If its control fails, a motorized valve must be stopped mechanically 1 degree beyond shut and 1 degree beyond open, 90 degrees apart. This part turns with the valve shaft, meets two fixed stop screws and carries the angle pointer. Lengths along the shaft start at the pointer's drive-side face, on which the part bears.

- Shaft: 15 mm, with a 5 mm key whose top is 9.5 mm from the axis, pointing down when shut.
- Stop screws: upright, 23 mm to each side of the axis and 4 mm along. Their flat 4.8 mm tips stand 0.44 mm below the axis.
- Pointer: two M3 screws, 20 mm out and 7 mm to each side of its centreline. Seen from the drive, it swings clockwise from 45 degrees left of upright to 45 degrees right. Its gap to the scale is set along the shaft.
- Room: 22 mm long; radius 28.5 mm down to 3 mm below the axis, 16 mm under that.
- Torque: 90 N m, in air at up to 40 °C.
- Quantity: 200 a year.

Two fixed screws lie 180 degrees apart about the shaft, so a 90 degree quadrant between them leaves 90 degrees of travel. The screws' low tips add the 1 degree at each end.

The quadrant's radius is 27 mm. Its flanks are flat from 19 mm outward, so the whole screw tip, from 20.6 to 25.4 mm, lies clear of the 4.5 mm root fillets. Its outer edge touches first, with 90 N m / 25.4 mm = 3.5 kN.

The key sets the 20 mm length. It bears on 2.4 mm of height at a mean radius of 8.3 mm: 90 N m / 8.3 mm / (20 × 2.4 mm²) is about 225 MPa. Half the length would double that, beyond the roughly 305 MPa at which C45 of this thickness yields.

The hub is 30 mm across, 1 mm inside the room below. The keyway runs right through, so it can be broached and the arm can slide to set the pointer's gap. An M4 set screw over the key then holds it. Two M3 threads for the pointer sit about the quadrant's middle. The arm is milled, then blackened.

The model, in FreeCAD:

```python
"""Stop arm. A keyed hub with a quadrant, whose two flanks meet the stop screws.

z runs along the shaft's axis from the pointer's face toward the drive; x, the key's side, points down when shut.
"""

import math

import FreeCAD as App
import Part
from FreeCAD import Vector

SHAFT_D = 15
KEY_W = 5
KEY_ROOF = 9.8
PAN_TAP = 6
POINTER_SCREWS = [(-7, 20), (7, 20)]
ARM_T = 20
HUB_R = 15
ARM_R = 27
ARM_FILLET = 4.5
ARM_LOBE = 135  # turn from the arm's y to the middle of its quadrant
PITCH = {3: 0.5, 4: 0.7, 5: 0.8, 6: 1, 8: 1.25}
TAP_DRILL = {3: 2.5, 4: 3.3, 5: 4.2, 6: 5, 8: 6.8}


def drill_depth(m, deep):
    return deep + 3 * PITCH[m]


def tapped(m, deep):
    """A blind tapped hole, down from z = 0."""
    down = Vector(0, 0, -1)
    hole = Part.makeCylinder(m / 2, deep, Vector(), down)
    drill = Part.makeCylinder(TAP_DRILL[m] / 2, drill_depth(m, deep), Vector(), down)
    return hole.fuse(drill).removeSplitter()


def across(p):
    """The same point on the other flank, mirrored in the line x = y."""
    return Vector(p.y, p.x, p.z)


thread = tapped(3, PAN_TAP)

# fillet between the hub and the flank on x = 0
centre = Vector(ARM_FILLET, -math.sqrt((HUB_R + ARM_FILLET) ** 2 - ARM_FILLET**2), 0)
on_flank = Vector(0, centre.y, 0)
on_hub = centre * (HUB_R / (HUB_R + ARM_FILLET))
middle = centre + (on_flank + on_hub - centre * 2).normalize() * ARM_FILLET

tip = Vector(0, -ARM_R, 0)
diagonal = Vector(math.sqrt(0.5), math.sqrt(0.5), 0)
outline = Part.Wire([
    Part.LineSegment(tip, on_flank).toShape(),
    Part.Arc(on_flank, middle, on_hub).toShape(),
    Part.Arc(on_hub, diagonal * HUB_R, across(on_hub)).toShape(),
    Part.Arc(across(on_hub), across(middle), across(on_flank)).toShape(),
    Part.LineSegment(across(on_flank), across(tip)).toShape(),
    Part.Arc(across(tip), diagonal * -ARM_R, tip).toShape(),
])
arm = Part.Face(outline).extrude(Vector(0, 0, ARM_T))

shaft = Part.makeCylinder(SHAFT_D / 2, ARM_T)
key = Part.makeBox(KEY_ROOF, KEY_W, ARM_T, Vector(0, -KEY_W / 2, 0))
arm = arm.cut(shaft.fuse(key).removeSplitter())

turn = App.Rotation(Vector(0, 0, 1), ARM_LOBE) * App.Rotation(Vector(0, 1, 0), 180)
for x, y in POINTER_SCREWS:
    place = App.Placement(turn.multVec(Vector(x, y, 0)), turn)
    arm = arm.cut(thread.transformed(place.toMatrix()))

# set screw over the key
arm = arm.cut(Part.makeCylinder(4 / 2, ARM_R, Vector(0, 0, ARM_T / 2), Vector(1, 0, 0)))

result = arm.removeSplitter()
Part.show(result)
```
